Design the piece that joins a mower's bar blade to its motor.

The motor shaft points down, with a diameter of 22 mm and a 6 mm key, 14 mm long. Its shoulder is 20 mm above the blade's seat, and the shaft ends 1 mm above that seat. An M8 thread in its end takes a central bolt.

The blade is 3 mm thick and 34 mm wide, and flat for 34 mm either side of the axis. It has a central hole of 8.4 mm and two holes of 5.5 mm, 46 mm apart.

- Torque is 2.4 N m at 3,800 rpm, with blows when the blade hits a stone.
- The blade must not turn on its seat, even if the bolt loses tension.
- The blade is changed often, from below, in wet grass and dirt.
- One for each mower, 500 a year.

Friction under a bolt can't be relied on after a blow, so the torque passes through solid shapes all the way. A keyway takes it from the shaft, and two 5 mm holes in the flange hold grooved pins that enter the blade. At 2.4 N m each pin carries 2.4 / 0.046 = 52 N, which leaves a wide margin for blows.

The 58 mm flange covers the pins and stays within the blade's flat middle. It is 5 mm thick. Above it, a 34 mm boss leaves 3.2 mm of steel over the keyway.

The hub is 20 mm long, so it fills the space from shoulder to blade. As the shaft ends 1 mm short, the bolt clamps blade, hub and shoulder together.

It is turned from C45, the keyway is broached, and the pin holes are drilled in a jig. Zinc plating resists the wet.

The part in CadQuery (millimetres):

```python
"""Blade hub."""

import cadquery as cq

BLADE_SHAFT = 22
BLADE_KEYWAY = (6, 13.8)
BLADE_HUB_L, BLADE_HUB_D, BLADE_FLANGE, BLADE_FLANGE_T = 20, 34, 58, 5
DOWEL_X, DOWEL_D = 23, 5


def half_section(*corners):
    """Corners (radius, z) of a round piece, to be revolved about z."""
    return cq.Workplane("XZ").polyline(corners).close()


r, b, f = BLADE_HUB_D / 2, BLADE_SHAFT / 2, BLADE_FLANGE / 2
hub = half_section(
    (b, 0.5), (b + 0.5, 0), (f - 0.5, 0), (f, 0.5), (f, BLADE_FLANGE_T - 0.5), (f - 0.5, BLADE_FLANGE_T), (r, BLADE_FLANGE_T), (r, BLADE_HUB_L - 0.5),
    (r - 0.5, BLADE_HUB_L), (b + 0.5, BLADE_HUB_L), (b, BLADE_HUB_L - 0.5),
).revolve(360, (0, 0, 0), (0, 1, 0))
hub = hub.cut(cq.Workplane("XY").box(BLADE_KEYWAY[1], BLADE_KEYWAY[0], BLADE_HUB_L, centered=(False, True, False)))
hub = hub.cut(
    cq.Workplane("XY")
    .pushPoints([(-DOWEL_X, 0), (DOWEL_X, 0)])
    .circle(DOWEL_D / 2)
    .extrude(BLADE_FLANGE_T)
)

result = hub
```
